This is the steel core of a pickup coil: it carries a magnet's flux up to six guitar strings. A guitar has four, so 24,000 a year.

Datum: the base plate on which it stands, at the middle of its length. From 0 to 5 mm up, a magnet 58 mm long lies against one of its faces. Above that it passes through a coil former whose opening is 58.6 x 1.75 mm at its narrowest. The cover's top wall lies between 15.0 and 16.2 mm. The flux must come through that wall and end flush with it, but the wall has to stay in one piece.

The strings cross above at 9.6 to 10 mm spacing, the outer ones about 24 to 25 mm from the middle. Players push them sideways, and the sound must not drop out. The visible ends meet sweat.

Soft steel DC01 carries the flux. At 24,000 a year a blanking tool pays, and one stroke gives the whole outline from 1.5 mm sheet. The blades are then tumbled and nickel-plated against sweat.

The blade is 58.2 mm long, so it slips through the coil former and covers the magnet's full length. It is solid up to 14.8 mm, 0.2 mm under the cover's wall. From there eleven teeth rise to 16.2 mm, flush with the top.

The wall needs webs, so the teeth stand apart, but only by 1.5 mm. A string pushed sideways is then never more than 0.75 mm from steel. Six teeth are 4.7 mm wide and five between them are 3 mm, at 5.35 mm pitch. The wide ones lie roughly under the strings; the outermost strings run near the inner edge of theirs.

The model, in FreeCAD:

```python
"""Blade. Y points up from 0 at the teeth's tops, so the base plate lies at Y = -16.2; Z runs through the sheet."""

import FreeCAD as App
import Part
from FreeCAD import Vector

BLADE_ROW, BLADE_T, TOOTH_W, TOOTH_PITCH = 5.6, 1.5, (4.7, 3), 5.35
TEETH = [((k - 5) * TOOTH_PITCH, TOOTH_W[k % 2]) for k in range(11)]  # a long pole under each string, short ones between
BLADE_L = 2 * TEETH[-1][0] + TOOTH_W[0]
NARROW_TOP = 1.2
NARROW_H = 10
FERRITE = (58, 2 * BLADE_ROW - BLADE_T, 5)
NARROW_DEEP = NARROW_TOP + NARROW_H + FERRITE[2]

blade = Part.makeBox(
    BLADE_L, NARROW_DEEP - NARROW_TOP - 0.2, BLADE_T, Vector(-BLADE_L / 2, -NARROW_DEEP, 0)
)
teeth = [
    Part.makeBox(w, NARROW_DEEP, BLADE_T, Vector(x - w / 2, -NARROW_DEEP, 0))
    for x, w in TEETH
]
blade = blade.multiFuse(teeth).removeSplitter()

result = blade
Part.show(result)
```
